Fixed to the floor with M12 bolts before a battery cabinet is pushed back to the wall, this part guides the cabinet's rear, which nobody can reach, and then holds it down. From the middle of the rear face of the cabinet's base, and from the floor, two windows 62 mm wide at x ±110 span z 11 to 33, M8 bolts come down from inside at x ±210, 20 mm behind the face, and a deck lies above at z 44; levelling raises all of these by up to 14 mm. There is room for 464 mm in width and 41 mm between base and wall, a 1000 N pull at the cabinet's top lifts each M8 bolt with 944 N, and the yearly need is 3000.

The cabinet has to find its anchor blind, so the anchor carries two pointed tongues. It is a channel 456 mm long and 40 mm wide, laser cut and bent from 4 mm S235, with the tongues left on its top sheet. The front leg is cut away for 68 mm at each tongue, so that leg and tongue can part. The piece is zinc plated.

- **Tongues:** 60 mm wide, with 1 mm of play to each side. Their tips narrow to 30 mm, so the cabinet may arrive 16 mm off line.
- **Height:** the tongues lie at z 28.5 to 32.5. The windows cover z 25 to 33 at every setting of the feet.
- **Room above:** the top at 32.5 mm leaves 11.5 mm under the deck for an M12 head and washer, about 10 mm.
- **Bolts:** 9 mm holes at ±210 mm lead to M8 weld nuts below. The outer floor bolts are only 35 mm away, so each pull bends the channel with 944 N x 35 mm = 33 Nm.

CAD program (OpenSCAD, mm):

```openscad
// Rear anchor. A channel, bolted to the floor first. The cabinet slides back over its tongues and is levelled; two bolts from inside then draw it down on its feet. Origin: the middle of its top.

$fn = 96;

DEPTH = 587;
CLEAR = 9;  // clearance hole for M8
BASE_REAR_Y = 547;
ANCHOR_T = 4;
ANCHOR_L = 456;
ANCHOR_H = 32.5;  // the heads of its floor bolts pass under the deck
ANCHOR_W = DEPTH - BASE_REAR_Y;
ANCHOR_BOLT_X = 210;
TONGUES_X = [-110, 110];
TONGUE_W = 60;
TONGUE_L = 55;
TONGUE_POINT = 15;
ANCHOR_HOLES_X = [-175, -45, 45, 175];
ANCHOR_HOLE_D = 13;  // for M12 floor bolts
RELIEF = 2;  // the cut-outs at the tongues reach this far past the front bend

eps = 0.01;
face = -ANCHOR_W / 2;
half = TONGUE_W / 2;
root = face + 2 * ANCHOR_T + RELIEF;
tip = face - TONGUE_L;

// A block's section below y = 0, its two upper corners rounded.
module arch(w, h, r) {
    hull() {
        for (s = [-1, 1])
            translate([s * (w / 2 - r), -r]) circle(r);
        translate([-w / 2, -h]) square([w, h - r]);
    }
}

// Section of a channel: its web lies under y = 0, its legs reach down to -h.
// The inside radii are one thickness.
module channel(w, h, t) {
    difference() {
        arch(w, h, 2 * t);
        translate([0, -t]) arch(w - 2 * t, h, t);
    }
}

// A pointed tongue; its rounded inner end lies within the web.
module tongue() {
    translate([0, 0, -ANCHOR_T])
        linear_extrude(ANCHOR_T)
            offset(r = ANCHOR_T) offset(delta = -ANCHOR_T)
                polygon([
                    [-half, root + ANCHOR_T],
                    [-half, tip + TONGUE_POINT],
                    [-half + TONGUE_POINT, tip],
                    [half - TONGUE_POINT, tip],
                    [half, tip + TONGUE_POINT],
                    [half, root + ANCHOR_T]
                ]);
}

module bend_relief() {
    w = TONGUE_W + 2 * ANCHOR_T;
    translate([-w / 2, face - eps, -ANCHOR_H - eps])
        cube([w, root - face + eps, ANCHOR_H + 2 * eps]);
}

module hole(d) {
    translate([0, 0, -ANCHOR_T - eps])
        cylinder(d = d, h = ANCHOR_T + 2 * eps);
}

difference() {
    union() {
        difference() {
            rotate([90, 0, 90])
                linear_extrude(ANCHOR_L, center = true)
                    channel(ANCHOR_W, ANCHOR_H, ANCHOR_T);
            for (x = TONGUES_X)
                translate([x, 0, 0]) bend_relief();
        }
        for (x = TONGUES_X)
            translate([x, 0, 0]) tongue();
    }
    for (x = ANCHOR_HOLES_X)
        translate([x, 0, 0]) hole(ANCHOR_HOLE_D);
    for (x = [-ANCHOR_BOLT_X, ANCHOR_BOLT_X])
        translate([x, 0, 0]) hole(CLEAR);
}
```
